- One of two opposed contacts with which a gripper holds a workpiece by conical dimples.
- It sits in a steel finger 10 mm thick, with an M5 x 0.8 thread right through and flat faces on both sides.
- The tip must stand 9 mm out from the gripping face. The outer face is free for a spanner.
- It presses with up to 60 N along its axis. On an empty stroke it strikes the opposed contact, up to 120 times a minute.
- It must not work loose, and must be changed on the machine with hand tools.
- It wears, so it should be cheap. Indoor air with some oil mist.
- 2,000 a year for new grippers, plus spares.

A one-piece screw is the cheapest contact to replace. It is turned from 8 mm hexagon bar in stainless 303, which cuts freely and needs no plating. I leave it soft, since it is the piece meant to wear.

The length under the head is 10 + 9 = 19 mm. The head seats on the outer face and sets the reach, so a new screw needs no adjusting. A 1.6 mm relief under the head lets it seat fully.

Against loosening, a nut and a spring washer go on the gripping face. They take 3.2 + 1.2 = 4.4 mm of the 9 mm. The point takes the last 3 mm, which leaves 1.6 mm of thread showing beyond the nut.

The point narrows from 5 to 0.8 mm, a cone of 70°. The small flat at its end is less easily bruised than a sharp tip when the contacts meet.

The part in build123d (millimetres):

```python
"""Long pointed screw, point down. The head seats at z = 0, so the finger's gripping face is at z = -10."""

from math import radians, tan
from build123d import *

M5_D = 5
LONG_SCREW_L = 19
SCREW_POINT = 3
SCREW_POINT_D = 0.8
SCREW_RELIEF_D = 3.9  # thread relief under the head
SCREW_RELIEF_W = 1.6
HEX_AF = 8
HEX_FACE_D = 7.8
SCREW_HEAD_H = 3.5


def annulus(inner, outer, z, width):
    """A plain ring about the z axis, from z up: the room of a turned groove."""
    with BuildPart(mode=Mode.PRIVATE) as ring:
        with BuildSketch(Plane.XY.offset(z)):
            Circle(outer / 2)
            Circle(inner / 2, mode=Mode.SUBTRACT)
        extrude(amount=width)
    return ring.part


def hexagon(height):
    """An 8 mm hexagon on z = 0, its corners turned off at 30 degrees on both ends."""
    face, rim = HEX_FACE_D / 2, HEX_AF * 0.6
    rise = (rim - face) * tan(radians(30))
    with BuildPart(mode=Mode.PRIVATE) as head:
        with BuildSketch():
            RegularPolygon(HEX_AF / 2, 6, major_radius=False)
        extrude(amount=height)
        with BuildSketch(Plane.XZ):
            Polygon((0, 0), (face, 0), (rim, rise), (rim, height - rise), (face, height), (0, height), align=None)
        revolve(axis=Axis.Z, mode=Mode.INTERSECT)
    return head.part


length = LONG_SCREW_L

with BuildPart() as screw:
    add(hexagon(SCREW_HEAD_H))
    with BuildSketch(Plane.XZ):
        Polygon((0, 0), (0, -length), (SCREW_POINT_D / 2, -length), (M5_D / 2, SCREW_POINT - length),
                (M5_D / 2, 0), align=None)
    revolve(axis=Axis.Z)
    add(annulus(SCREW_RELIEF_D, HEX_AF, -SCREW_RELIEF_W, SCREW_RELIEF_W), mode=Mode.SUBTRACT)

result = screw.part
```
